Background: a scissor lift must stop rising before its arms reach the end of their travel. An inductive sensor on the lower deck sees one of the rolling shoes arrive. We need the holder for that sensor.

Requirements, with heights from the deck's steel tread:

1. The sensor has an M18×1 thread over its 60 mm body, one locknut 4 mm thick, and a range of 5 mm. Its plug is at the back.
2. Its axis lies 60 high, square to the shoe's path and 365 from the deck's end. Its face stands 3 from the shoe's side.
3. The shoe's side is a steel face from 46 to 77 high. Under it, the guide block begins 15 further in and 15.5 high.
4. The gap must be adjustable at assembly and then stay put.
5. The holder carries only the sensor, and nothing may touch it as the shoe passes.
6. Ten a year, for a heated workshop.

With only a sensor to carry, the holder needs stiffness and a good thread more than strength. A 40 mm length sawn from 80 × 40 × 8 steel angle gives both without any bending. It is S235, welded to the tread by its short leg.

The tall leg is drilled and tapped M18×1 at 60 above the tread. Eight millimetres give eight full threads, so the sensor can be screwed in and out by 1 mm a turn, and its single locknut then holds it. A plain hole would need a second nut.

The tall leg stands 23 from the shoe's side, so the sensor's nose projects 20 and leaves room for the locknut. The short leg points toward the shoe, which keeps the back free for the plug. It reaches 9 under the shoe's edge, but is only 8 high, so the shoe passes 38 above it and the guide block also clears it.

The model, in CadQuery:

```python
"""Sensor lug.

The origin lies on the sensor's axis, in the tall leg's face toward the shoe.
Y points up, with the tread at Y = -60, and Z points toward the shoe.
"""

import cadquery as cq

LIMIT_H = 60
LIMIT_LUG_T = 8
SENSOR_D = 18

# L profile in the YZ plane, extruded to both sides of the middle
lug = (
    cq.Workplane("YZ")
    .polyline([
        (-LIMIT_H, -LIMIT_LUG_T),
        (20, -LIMIT_LUG_T),
        (20, 0),
        (LIMIT_LUG_T - LIMIT_H, 0),
        (LIMIT_LUG_T - LIMIT_H, 40 - LIMIT_LUG_T),
        (-LIMIT_H, 40 - LIMIT_LUG_T),
    ])
    .close()
    .extrude(40 / 2, both=True)
)

# Sensor hole
lug = lug.cut(
    cq.Workplane("XY", origin=(0, 0, -LIMIT_LUG_T))
    .circle(SENSOR_D / 2)
    .extrude(LIMIT_LUG_T)
)

result = lug
```
